Wheel body for a toy robot's feet. Two sit on each driven axle, one at either end, and there are two axles, which makes 240,000 wheels a year.

The axle's end is 2.6 mm steel, 9 mm long, with a knurl that stands 0.25 mm larger in diameter. It ends at a shoulder of 3 mm on one side of the foot and 3.4 mm on the other. The wheel turns in a window in the sole that runs from 0.8 mm inside that shoulder to 9.8 mm outside it.

A soft rubber tyre goes round the wheel: 35 mm outside, 8 mm wide, 28.2 mm inside when free, with a V-shaped groove round the middle of its bore, 3 mm wide and 0.6 mm deep. The robot often turns on the spot, which drags the tyre sideways, and the tyre must stay on without adhesive.

One wheel may have to pass the whole 0.11 N m at which the drive slips. The toy weighs up to 2.2 kg and runs on household floors, with dust and hair.

A wheel that is pushed onto a knurl and never comes off needs a long hub, so the hub takes all 9 mm of the axle's end. Its bore is 2.52 mm, tight on the 2.6 mm steel, and the knurl bites in to carry the torque. The hub butts on the axle's shoulder, which sets the track width.

The body is injection moulded in acetal, tough enough for the press fit. A 2 mm web in the middle joins hub and rim. With the web central, both sides are cored alike, the walls stay thin, and the wheel fits either end of the axle.

The rim is 29 mm across, so the 28.2 mm tyre is stretched by about 3 % and grips. Stretch alone might not hold it when the robot turns on the spot. A ridge 0.6 mm high runs round the middle of the rim, and the tyre sits over it. The ridge is also where the mould parts, so both halves pull freely.

The part in CadQuery (millimetres):

```python
"""Drive wheel."""

import cadquery as cq

KNURL_GRIP = 0.08
WHEEL_W = 9
TYRE_RIDGE = 0.6
RIM_D = 29
WHEEL_SEAT = 2.6


def wheel_profile(rim, hub, seat):
    """A hub, a web in the middle and a rim, which is the corners given."""
    r, outer, w = (seat - KNURL_GRIP) / 2, rim[-1][0] - 1.6, WHEEL_W
    return [(r, hub + 0.3), (r + 0.15, hub), (3.2, hub), (3.3, w / 2 - 1), (outer - 0.1, w / 2 - 1), (outer, 0), *rim, (outer, w), (outer - 0.1, w / 2 + 1), (3.3, w / 2 + 1), (3.2, w), (r, w)]


def rim_line(r):
    """The seat of a tyre, with a ridge that keeps it on when the robot turns on the spot."""
    middle = WHEEL_W / 2
    return [(r - 0.05, 0.5), (r, middle - 1.5), (r + TYRE_RIDGE, middle), (r, middle + 1.5), (r - 0.05, WHEEL_W - 0.5)]


r = RIM_D / 2
wheel = (
    cq.Workplane("XZ")
    .polyline(wheel_profile([(r - 0.5, 0), *rim_line(r), (r - 0.5, WHEEL_W)], 0, WHEEL_SEAT))
    .close()
    .revolve(360, (0, 0), (0, 1))
)

result = wheel
```
